The front wheel of a rubber track has to move to and fro to set the track's tension, and this piece carries its axle along a flat frame plate. From the axle's centre, u runs rearward and v up. Four fixed posts, 14 mm in diameter, stand on the frame plate at u = 54 and 118, v = ±26 mm, in the wheel's normal position; their 24 mm flanges begin 12.5 mm off the plate. Travel is 10 mm forward and 30 mm back. The axle's seat is 25.04 mm in diameter. Its 40 mm head lies in a slot of the frame plate, and its end bolt clamps this piece between the head and a 30 mm ring on the wheel's side. The belt's middle runs 58 mm off the frame plate. A tension screw pushes at v = 50, 28 mm off the frame plate, on a lug 12 mm thick and 36 mm high, with up to 5.3 kN. The belt passes 97 mm above and below the axle. Everything runs in grit and slurry. Yearly need: 40.

A flat plate does this job: it slides between frame and flanges, and every feature is a through cut. It is laser-cut from 12 mm S355, which leaves 0.5 mm of play under the flanges.

Four slots, 14.5 mm wide, allow the 40 mm of travel. They lie 10 mm forward of the posts' middles, because most of the travel is backward. The webs between slots in a row are 9.5 mm.

The screw pushes 50 mm above the axle, so it also tries to turn the plate: 5.3 kN x 50 mm = 265 Nm. The posts are 64 mm apart lengthwise and take this as about 4.1 kN on each pair. To reach the screw, the rear end rises to v = 75 in a horn 22 mm wide at its tip, and the lug is welded there.

The axle hole is reamed to 25 mm for a press fit on the 25.04 mm seat. The fit centres the axle, but can't hold it alone: the belt pulls 52 mm from the plate's middle, and tilts the axle with up to 5.3 kN x 52 mm = 276 Nm. The axle's head and end bolt clamp the plate against this, so the bolt must stay tight.

CAD program (FreeCAD, mm):

```python
"""Idler slider."""

import math
import FreeCAD as App
import Part
from FreeCAD import Vector

PLAY = 0.5  # how much wider the slots are than the posts
B6205 = (25, 52, 15)
SLIDER_T, SLIDER_FRONT, SLIDER_REAR = 12, -32, 158  # from the idler's axle
TAKE_UP = 10
BACK_OFF = 30
CLAMP_BOLTS = [(dy, dz) for dy in (54, 118) for dz in (-26, 26)]  # middles of the four posts
GUIDE_D = 14


class Wrap:
    def __init__(self, centre, radius):
        self.centre = centre
        self.radius = radius


def outline(*corners):
    """A face through corners: (u, v) is sharp, (u, v, r) rounded, and Wrap(centre, r) goes round a boss."""
    nodes = [(Vector(*c.centre, 0), c.radius, 0) if isinstance(c, Wrap) else (Vector(c[0], c[1], 0), 0, c[2] if len(c) > 2 else 0) for c in corners]
    if sum(a[0].cross(b[0]).z for a, b in zip(nodes, nodes[1:] + nodes[:1])) < 0:
        nodes.reverse()
    ways = [math.atan2((b - a).y, (b - a).x) - math.asin((rb - ra) / (b - a).Length) for (a, ra, _), (b, rb, _) in zip(nodes, nodes[1:] + nodes[:1])]
    right = lambda way: Vector(math.sin(way), -math.cos(way), 0)
    arcs = []
    for (centre, radius, rounding), come, go in zip(nodes, ways[-1:] + ways[:-1], ways):
        turn = (go - come) % math.tau if radius else (go - come + math.pi) % math.tau - math.pi
        if rounding:
            radius = math.copysign(rounding, turn)
            centre = centre - right(come + turn / 2) * (radius / math.cos(turn / 2))
        arcs.append([centre + right(come + turn * f) * radius for f in (0, 0.5, 1)])
    edges = []
    for arc, following in zip(arcs, arcs[1:] + arcs[:1]):
        if (arc[0] - arc[1]).Length > 1e-6:
            edges.append(Part.Arc(*arc).toShape())
        if (arc[2] - following[0]).Length > 1e-6:
            edges.append(Part.LineSegment(arc[2], following[0]).toShape())
    return Part.Face(Part.Wire(edges))


slider = outline(Wrap((0, 0), -SLIDER_FRONT), (24, -45, 20), (SLIDER_REAR, -45, 8), (SLIDER_REAR, 75, 2), (SLIDER_REAR - 22, 75, 8), (SLIDER_REAR - 45, 45, 12), (24, 45, 20)).extrude(Vector(0, 0, SLIDER_T))
slider = slider.cut(Part.makeCylinder(B6205[0] / 2, SLIDER_T))
for u, v in CLAMP_BOLTS:
    slot = outline(Wrap((u - BACK_OFF, v), (GUIDE_D + PLAY) / 2), Wrap((u + TAKE_UP, v), (GUIDE_D + PLAY) / 2))
    slider = slider.cut(slot.extrude(Vector(0, 0, SLIDER_T)))

result = slider
Part.show(result)
```
